Eight outlets in a row need one common earth conductor, which joins their contacts to a single 4 mm² lead. Take x along the row and y up. Contacts stand at y = 0 at x = -166.3, -142.7, -98.8, -75.2, -31.3 and -7.7, their 5 mm feet pointing to -x, and at y = -4 at x = 37 and 91.5, feet to +x. Near the last two, live chambers fill y = -0.75 to 8.75, and 5.8 mm posts stand at y = -3, 15.8 mm either side of each contact. The lead arrives at (114, -2). The line conductor runs behind, its face 3.8 mm behind this one's; its soldered joint at (121, -13) may spread 5 mm any way and at any height. Live metal must stay 3 mm clear. The whole path may have 0.1 ohm. 20,000 are made a year.

The rail is stamped from 0.8 mm copper strip and tin plated after its contacts are welded on. That thickness uses up 0.8 of the 3.8 mm step and leaves exactly 3 mm to the line conductor behind. A bar 5 mm wide has 4 mm² of section, the same as its lead, and about 290 mm of it is 1.3 milliohm.

The bar cannot run straight. At y = 0 it would cut into the live chambers of the last two outlets, and at y = -4 it would hit the posts. It therefore steps at x = 10 to y = -9, and short lugs reach back up to the two contacts.

At the end it turns to a 3 mm eye with a 1.5 mm rim. A square corner there would lie 4.3 mm from the middle of the line joint, inside its solder. Cut on a 45 degree slant, the edge is 8.1 mm away, so 3.1 mm stays clear.

CAD program (FreeCAD, mm):

```python
"""Earth rail."""

import FreeCAD as App
import Part
from FreeCAD import Vector
from math import sqrt

# IEC 60320 C13, 10 A, in pairs
C13_AT, C13_SOCKETS = (-156.5, -89, -21.5), (-11.8, 11.8)
C13_PIN_X = 2
C13_LEAF = 7
# IEC 60320 C19, 16 A
C19_AT = (37, 91.5)
C19_PIN_Y = -4
C19_LEAF = 9
FOOT = 5
RAIL_T, RAIL_CORNER = 0.8, 0.6
JOG_X, EYE, EYE_X = 10, 3, 114  # the earth rail steps aside before the C19s; the leads are hooked into the eyes and soldered
SLANT, EARTH_LEG = 6, 6
WIDTH, Y, START_Y, EYE_Y = 5, -9, 0, -2

half = WIDTH / 2
start_x = C13_AT[0] + C13_SOCKETS[0] + C13_PIN_X - C13_LEAF / 2 - FOOT
bottom, top = Y - half, Y + half
leg_left, leg_right = EYE_X - EARTH_LEG / 2, EYE_X + EARTH_LEG / 2
leg_top = EYE_Y + EARTH_LEG / 2

# the last leg is wider, to leave a rim round the eye; the slant that leads to it keeps the bar's width
inner_slant = SLANT - EARTH_LEG + (sqrt(2) - 1) * WIDTH

outline = [
    (start_x, START_Y - half),
    (JOG_X - half, START_Y - half),
    (JOG_X - half, bottom),
    (leg_right - SLANT, bottom),
    (leg_right, bottom + SLANT),
    (leg_right, leg_top),
    (leg_left, leg_top),
    (leg_left, top + inner_slant),
    (leg_left - inner_slant, top),
]
for x in reversed(C19_AT):
    left, right = x - C19_LEAF / 2, x + C19_LEAF / 2 + FOOT
    tab_top = C19_PIN_Y + half
    outline += [(right, top), (right, tab_top), (left, tab_top), (left, top)]
outline += [
    (JOG_X + half, top),
    (JOG_X + half, START_Y + half),
    (start_x, START_Y + half),
]

points = [Vector(x, y, -RAIL_T) for x, y in outline]
strip = Part.Face(Part.makePolygon(points + points[:1])).extrude(Vector(0, 0, RAIL_T))
upright = [e for e in strip.Edges if e.BoundBox.ZLength > RAIL_T / 2]
strip = strip.makeFillet(RAIL_CORNER, upright)
eye = Part.makeCylinder(EYE / 2, RAIL_T, Vector(EYE_X, EYE_Y, -RAIL_T))

result = strip.cut(eye)
Part.show(result)
```
